- The foot by which a snow plow's mast is bolted to a robot's hull.
- Hull: flat belly, then a 45° slope up to the front. Datum: the knee between them, on the centre line. The hull is 640 mm wide, and the slope is free for 83 mm.
- M8 threads on the slope, 28.3 and 63.6 mm from the knee as measured along it, at ±250 and ±290 mm across; on the belly 178 mm behind the knee, at ±85 mm.
- The mast's two upright plates, 6.35 mm thick and 127 mm apart inside, are welded to it lengthwise.
- The mast's two ribs, of 4.76 mm S235, are welded square to the sloping face and across it, 61 mm from the knee. They run from the plates out to 232 mm from the centre line, and taper from 80 mm high to 8 mm.
- Loads: 3.6 kN rearward, up to 640 mm off centre; 1.2 kN upward at the plow, about 620 mm ahead of the slope's threads.
- Wet, salted snow.
- 10 a year.

Two loads set the shape. A push on one end of the plow twists the mast sideways with 3.6 x 0.64 = 2.3 kN m. Bolts far apart resist that best, so the sloping face is 624 mm wide; the groups of four are 540 mm apart and take 4.3 kN each. Half of the push itself comes on top at the pushed end: 4.3 + 1.8 = 6.1 kN, about 1.5 kN a bolt.

The groups lie 200 mm outside the plates, too far for the sheet alone, so the mast's ribs carry the bending. Of the 6.1 kN, 4.3 kN is square to the slope; 4.3 x 200 = 860 N m puts 170 MPa on a rib 80 mm high, and S235 yields at 235. Farther out the rib alone would be too low, but the folded sheet works with it. Past the rib's end the sheet takes 4.3 x 38 = 163 N m by itself. There 80 mm of slope and 37 mm of belly, folded together, have a section modulus of 1.3 cm³: about 130 MPa, or 150 since the lopsided section bends askew.

Pressing the plow down tips the mast back. A tail 200 mm wide therefore reaches under the belly to two more bolts, 210 mm behind the others: 1.2 x 620 / 210 = 3.5 kN, or 1.8 kN each.

Both faces are one sheet of 4.76 mm S235 with a single 45° bend, laser-cut, which welds readily to the mast's plates. It would rust in salted snow, so it is painted with the mast after welding. Large radii lead from the wide face into the tail. Between the two plates an opening of 148 x 99 mm is cut out. All ten holes are 9 mm.

The model, in CadQuery:

```python
"""Mount. x forward, y left, z up; the hull's knee lies at x = 490, z = 185, and the centre line at y = 0."""

import math
import cadquery as cq

T5 = 4.76
T6 = 6.35
BEND_R = {T5: 6}
CLEAR = {8: 9}  # clearance holes, ISO 273
TUB_X = 605
BELLY_Z = 185
CHIN = 115
CHIN_Z = BELLY_Z + CHIN
MAST_Y = 63.5
MOUNT_Y, MOUNT_TOP, MOUNT_BOLTS = 312, 240, ((250, 205), (290, 205), (250, 230), (290, 230))
MOUNT_BACK = 282
MOUNT_TAIL = 100
SIDES = (1, -1)

# On the hull's sloping front face; its own y points uphill.
CHIN_PLANE = cq.Plane(origin=(TUB_X - CHIN_Z, 0, 0), xDir=(0, 1, 0), normal=(1, 0, -1))
MOUNT_CHIN_HOLES = [(s * y, z * math.sqrt(2)) for s in SIDES for y, z in MOUNT_BOLTS]
MOUNT_TAIL_HOLES = [(MOUNT_BACK + 30, s * (MOUNT_TAIL - 15)) for s in SIDES]

CHIN_LINE = TUB_X - CHIN_Z + T5 * math.sqrt(2)  # x less z on the mount's outer face
MOUNT_Z = BELLY_Z - T5


def make_mount():
    knee = (CHIN_LINE + MOUNT_Z, MOUNT_Z)
    inner_knee = (TUB_X - CHIN_Z + BELLY_Z, BELLY_Z)
    inner_top = (TUB_X - CHIN_Z + MOUNT_TOP, MOUNT_TOP)
    top = (inner_top[0] + T5 / math.sqrt(2), inner_top[1] - T5 / math.sqrt(2))

    # the folded sheet, seen from the side
    sheet = (
        cq.Workplane("XZ")
        .polyline([(MOUNT_BACK, MOUNT_Z), knee, top, inner_top, inner_knee, (MOUNT_BACK, BELLY_Z)])
        .close()
        .extrude(MOUNT_Y, both=True)
        .edges(cq.selectors.NearestToPointSelector((inner_knee[0], 0, inner_knee[1])))
        .fillet(BEND_R[T5])
        .edges(cq.selectors.NearestToPointSelector((knee[0], 0, knee[1])))
        .fillet(BEND_R[T5] + T5)
        .edges(cq.selectors.ParallelDirSelector(cq.Vector(1, 0, -1)))
        .fillet(10)
    )

    # its outline, seen from above
    shoulder, neck = knee[0] - 30, knee[0] - 50
    half = [(TUB_X, MOUNT_Y), (shoulder, MOUNT_Y), (neck, MOUNT_TAIL), (MOUNT_BACK, MOUNT_TAIL)]
    outline = (
        cq.Workplane("XY", origin=(0, 0, MOUNT_Z))
        .polyline(half + [(x, -y) for x, y in reversed(half)])
        .close()
        .extrude(MOUNT_TOP)
        .edges("|Z")
        .filter(lambda e: abs(e.Center().x - neck) < 1)
        .fillet(30)
        .edges("|Z")
        .filter(lambda e: min(abs(e.Center().x - shoulder), abs(e.Center().x - MOUNT_BACK)) < 1)
        .fillet(10)
    )

    chin_holes = cq.Workplane(CHIN_PLANE).pushPoints(MOUNT_CHIN_HOLES).circle(CLEAR[8] / 2).extrude(6, both=True)
    tail_holes = (
        cq.Workplane("XY", origin=(0, 0, MOUNT_Z))
        .pushPoints(MOUNT_TAIL_HOLES)
        .circle(CLEAR[8] / 2)
        .extrude(T6)
    )

    x0, x1 = MOUNT_BACK + 22, knee[0] - 40
    window = (  # between the mast's plates
        cq.Workplane("XY", origin=((x0 + x1) / 2, 0, MOUNT_Z))
        .rect(x1 - x0, 2 * (MAST_Y - 14))
        .extrude(T6)
        .edges("|Z")
        .fillet(15)
    )
    return sheet.intersect(outline).cut(chin_holes).cut(tail_holes).cut(window)


result = make_mount()
```
